The back wall of an upright tower carries all that is in it. Datum: middle of its lower edge, on the rear face; x right seen from the front, z up, in mm.

Behind, an arm has M4 threads at x ±28.5, z 126.5 and 146.5, and a 3 mm sensor pin stands out at −2, 102.5.

In front, on M3 screws: rail at x 0, z 32, 82, 132, 182, 207, 282; foot block ±11, 7; top stop 2.5 and 18.5, 298; sensor 20, 264; motor shelf 12, 389 and 417, movable 1.5 each way. Board posts, 4.2 thick: −29.5 and 11.5, 316 and 378.

A cover, 423 high and 70 wide inside, slides over the edges; its ribs reach in to ±33 and leave a gap from 1.5 to 5.3 ahead of the datum.

Two flat cables, up to 13 mm wide, enter at x −15.5, z 137, with a 1.6 mm gas tube that climbs to z 306. The needle, 48 ahead, pushes up with 33 N. 500 a year.

The same section runs the full 423 mm, so this is an extruded strip of 6063, 5 mm thick, with all holes and slots made in one set-up. That set-up puts rail, stops and motor in line.

Its edges are stepped to tongues 3.2 mm thick, which slide in the cover's 3.8 mm gap. The die also forms a groove of 1.8 mm with a 1.3 mm mouth: the gas tube snaps in and lies below the surface. A 6 mm recess at z 306 lets it out.

The needle's 33 N at 48 mm make 1.6 N m, or 79 N on each pair of arm screws 20 mm apart, which is little for M4. These screws are countersunk from the front to keep the face clear.

A slot of 17.3 × 7 mm passes the cables and the tube. The motor shelf's two holes are slots 3 mm longer than the screws need, so the motor can be drawn up to tension its belt.

CAD program (build123d, mm):

```python
"""Spine."""

from functools import cache
from build123d import *

beam_z = 277
shelf_t = 8
shelf_screw = 14
z_buffer_l = 6
sensor_lens = 11
head_t = 12
head_z = 87.5
head_top = head_z + head_t
head_sensor_x = 9
arm_z = 90
arm_ports = [(x, z) for x in (-28.5, 28.5) for z in (27.5, 47.5)]
tower_h = 423
tower_z = 268
spine_t, spine_half = 5, 34.7
rail_z = 22
rail_l = 270
rail_pitch = 25
rail_holes = [rail_z + 10 + rail_pitch * k for k in range(11)]
rail_screws = [rail_holes[k] for k in (0, 2, 4, 6, 7, 10)]
block_l = 45
foot_block_h = 20
foot_block_screws = (11, 7)
z_shelf_x = 16
z_motor_z = 403
z_tension = 1.5
z_buffer_x = 10.5
z_sensor_x = 20
top_stop_size = (26, 11, 10)
top_stop_screw = 8
spine_slot = ((-23.5, -6.2), 7)
spine_cable_z = 137
tube_d, tube_groove, tube_mouth = 1.6, (-7.7, -3.7), 1.3  # the gas tube snaps into the spine, below the rail block's path
tower_board_at = (-9, 347)
tower_board_holes = (20.5, 31)
slide_z = 104
block_z = 150.5
belt_arm_z = 139
z_range = (foot_block_h + z_buffer_l - slide_z - block_z + block_l / 2, 10)
top_stop_z = slide_z + block_z + block_l / 2 + z_range[1] + z_buffer_l
z_sensor = (z_sensor_x, slide_z + belt_arm_z + z_range[1] + sensor_lens)
CLEAR = {2.5: 2.9, 3: 3.4, 4: 4.5, 5: 5.5}
TIGHT = 0.02  # what a seat for a pressed pin or ring is reamed under its size
UP = (0, 0, 1)
BACK = (0, 1, 0)
ON, SIDES = (Align.CENTER, Align.CENTER, Align.MIN), (-1, 1)
CUT = Mode.SUBTRACT


def seat(point, out, along=None):
    """A place at point whose z points along out."""
    return Plane(origin=point, z_dir=out, x_dir=along).location


def patch(us, vs, mode=Mode.ADD, r=0):
    with Locations((sum(us) / 2, sum(vs) / 2)):
        size = abs(us[1] - us[0]), abs(vs[1] - vs[0])
        RectangleRounded(*size, r, mode=mode) if r else Rectangle(*size, mode=mode)


def hole(points, into, d, depth, pointed=False):
    with Locations(*[seat(p, into) for p in points]):
        Cylinder(d / 2, depth, align=ON, mode=CUT)
        if pointed:
            with Locations((0, 0, depth)):
                Cone(d / 2, 0, 0.3 * d, align=ON, mode=CUT)


def funnel(points, into, d):
    with Locations(*[seat(p, into) for p in points]):
        Cone(d / 2, 0, d / 2, align=ON, mode=CUT)


def countersunk(points, into, m, depth):
    hole(points, into, CLEAR[m], depth)
    funnel(points, into, 2.24 * m)


tower_board_posts = [(tower_board_at[0] + a * tower_board_holes[0], tower_board_at[1] + b * tower_board_holes[1]) for a in SIDES for b in SIDES]
spine_screws = [(x, z + beam_z + arm_z - tower_z) for x, z in arm_ports]
top_stop_screws = [(z_buffer_x + s * top_stop_screw, top_stop_z + top_stop_size[2] / 2) for s in SIDES]
spine_clip_z = rail_z + rail_l + 6
y_vane = (head_sensor_x - sensor_lens, beam_z + head_top - head_t / 2 - tower_z)


def spine_section():
    with BuildSketch() as section:
        patch((-spine_half, spine_half), (-spine_t, -1.8))
        patch((2 - spine_half, spine_half - 2), (-spine_t, 0))
        patch((tube_groove[0] - tube_mouth / 2, tube_groove[0] + tube_mouth / 2), (-spine_t, tube_groove[1]), CUT)
        with Locations(tube_groove):
            Circle(tube_d / 2 + 0.1, mode=CUT)
    return section.sketch


@cache
def make_spine():
    """The tower's back, which carries all that is in it"""
    threads = [(0, z) for z in rail_screws] + [(s * foot_block_screws[0], foot_block_screws[1]) for s in SIDES] + [*top_stop_screws, z_sensor]
    with BuildPart() as part:
        extrude(spine_section(), tower_h, dir=UP)
        hole([(x, -spine_t, z) for x, z in threads], BACK, 3, spine_t)
        countersunk([(x, -spine_t, z) for x, z in spine_screws], BACK, 4, spine_t)
        hole([(x, -spine_t, z) for x, z in tower_board_posts], BACK, 4.2, spine_t)
        hole([(y_vane[0], -spine_t, y_vane[1])], BACK, 3 - TIGHT, spine_t)
        hole([(tube_groove[0], -spine_t, spine_clip_z + 8)], BACK, 6, 2.5)  # the gas tube leaves its groove
        with BuildSketch(Plane.XZ):  # the flat cables' way, and slots in which the motor is drawn up to tension the belt
            patch(spine_slot[0], (spine_cable_z - spine_slot[1] / 2, spine_cable_z + spine_slot[1] / 2), r=2.2)
            with Locations(*[(z_shelf_x - shelf_t / 2, z_motor_z + s * shelf_screw) for s in SIDES]):
                SlotCenterToCenter(2 * z_tension, CLEAR[3], rotation=90)
        extrude(amount=spine_t, mode=CUT)
    return part.part


result = make_spine()
```
